This is the left side member of a tracked carrier; it holds the track's wheels. x runs forward from the drive axis, y outboard from the track's middle, z up from the ground.

- Three axles with M20 ends cross at x 228, 528 and 828, z 95. Wheels are 130 across, waisted to 70 over their middle 76, where the guide has its room; their stacks are 127.4 long. They must come out downward.
- A 60 × 60 guide lies at x 750–896, centred on z 184, with a block behind it to x 730. Its tension screw, 153 long, goes in from behind the block and is turned from outboard.
- The front wheel (264 across, 26 wide, at x 1098, z 166) moves back 50.
- Frame loads enter at x 302 and 862.
- Two 8 mm drive plates lie on the sides, x 178–372.
- The track's upper run leaves room up to z 265.
- Load: 3.4 kN up on any one axle. Mud and rain.
- 150 a year.

Wheels that sit between two walls and leave downward call for a channel, open below. I fold it from 6 mm S235, 140 wide, so 128 inside leaves 0.3 at each end of a stack. It runs from z 82 to z 220, so the guide fits right under its top.

The axle notches are 20.5 wide and open at the lower edge; the load pushes each axle into the closed end.

The screw needs 153 mm behind the block. A window from x 537 to 762 gives that, cut through the top and the outboard wall down to z 175. The inboard wall stays whole there. With one axle loaded at x 528, bending is 3.4 × 0.226 × 0.334 / 0.56 = 0.46 kN m, and that wall alone, 115 deep above the notch, sees 35 MPa.

Drawn back, the front wheel's rim reaches x 925 at the beam's top. A slot 40 wide and 56 deep in the front edge lets it in.

CAD program (build123d, mm):

```python
"""Left beam, lying on its back: x forward from the drive axis, y inboard from the track's middle, z down from the beam's top, which is 220 above the ground."""

import math
from build123d import *

UP = (Align.CENTER, Align.CENTER, Align.MIN)
SIDES = ENDS = (-1, 1)  # along y: outboard, then inboard
ROLLER_XS = (228, 528, 828)
ROLLER_Z = 95
BEAM_W, BEAM_T, BEAM_R = 140, 6, 8
BEAM_X0, BEAM_X1, BEAM_TOP, BEAM_H = 178, 968, 220, 138
WINDOW_X0, WINDOW_X1, WINDOW_Z, WINDOW_IN = 537, 762, 175, 35  # the last: how far it reaches past the middle of the top
WINDOW_R = (15, 28, 45)  # rear corners, front corner in the side, front corner in the top
IDLER_GAP_W, IDLER_GAP_L = 40, 56
AXLE_NOTCH = 20.5
SHEET_T, SHEET_R = 2, 2


def polar(r, angle):
    return Vector(r * math.cos(math.radians(angle)), r * math.sin(math.radians(angle)))


def strip(steps, t):
    """The edge of a bent sheet whose underside leaves the origin along x. A step is a straight, or (inside radius, angle); a positive angle bends up."""
    at, heading = Vector(0, 0), 0
    with BuildSketch() as edge:
        for step in steps:
            up = polar(1, heading + 90)
            with BuildLine():
                if isinstance(step, tuple):
                    r, angle = step
                    centre = at + up * (r + t if angle > 0 else -r)
                    under, over = ([centre + (p - centre).rotate(Axis.Z, angle * f) for f in (0, 0.5, 1)] for p in (at, at + up * t))
                    ThreePointArc(*under)
                    ThreePointArc(*over)
                    Line(under[0], over[0])
                    Line(under[2], over[2])
                    at, heading = under[2], heading + angle
                else:
                    end = at + polar(step, heading)
                    Polyline(at, end, end + up * t, at + up * t, close=True)
                    at = end
            make_face()
    return edge.sketch


def flange(at, way, width, height, t=SHEET_T, r=SHEET_R, angle=90):
    """A flange that leaves the underside of a flat sheet at a point, along way, and is height high outside."""
    way = Vector(*way)
    with BuildPart() as part:
        with BuildSketch(Plane(at, x_dir=way, z_dir=way.cross(Vector(0, 0, 1)))):
            add(strip([(r, angle), height - r - t], t))
        extrude(amount=width / 2, both=True)
    return part.part


def axle_notch(x, z, way):
    """Open notch for a roller axle, running out along way from its centre."""
    with BuildSketch() as notch:
        with Locations((x, z + way * AXLE_NOTCH)):
            SlotCenterToCenter(2 * AXLE_NOTCH, AXLE_NOTCH, rotation=90)
    return notch.sketch


window_side = -1

corner = BEAM_R + BEAM_T
depth = BEAM_TOP - WINDOW_Z
with BuildPart() as beam:
    with Locations(((BEAM_X0 + BEAM_X1) / 2, 0, 0)):
        Box(BEAM_X1 - BEAM_X0, BEAM_W - 2 * corner, BEAM_T, align=UP)
    for j in ENDS:
        add(flange(((BEAM_X0 + BEAM_X1) / 2, j * (BEAM_W / 2 - corner), 0), (0, j), BEAM_X1 - BEAM_X0, BEAM_H, BEAM_T, BEAM_R))
    with BuildSketch(Plane.XZ):
        for x in ROLLER_XS:
            add(axle_notch(x, BEAM_TOP - ROLLER_Z, 1))
    extrude(amount=BEAM_W, both=True, mode=Mode.SUBTRACT)
    with BuildSketch() as top:
        Polygon(*[(x, window_side * y) for x, y in ((WINDOW_X0, -WINDOW_IN), (WINDOW_X1, -WINDOW_IN), (WINDOW_X1, BEAM_W), (WINDOW_X0, BEAM_W))][::window_side], align=None)
        for x, r in ((WINDOW_X0, WINDOW_R[0]), (WINDOW_X1, WINDOW_R[2])):
            fillet(top.vertices().sort_by_distance((x, -window_side * WINDOW_IN, 0))[0], r)
        with Locations((BEAM_X1, 0)):
            SlotOverall(2 * IDLER_GAP_L, IDLER_GAP_W)  # room for the idler when it is drawn back
    extrude(amount=corner, mode=Mode.SUBTRACT)
    with BuildSketch(Plane.XZ) as side:
        Polygon((WINDOW_X0, corner), (WINDOW_X1, corner), (WINDOW_X1, depth), (WINDOW_X0, depth), align=None)
        for x, r in ((WINDOW_X0, WINDOW_R[0]), (WINDOW_X1, WINDOW_R[1])):
            fillet(side.vertices().sort_by_distance((x, depth, 0))[0], r)
    extrude(amount=-window_side * BEAM_W, mode=Mode.SUBTRACT)

result = beam.part
```
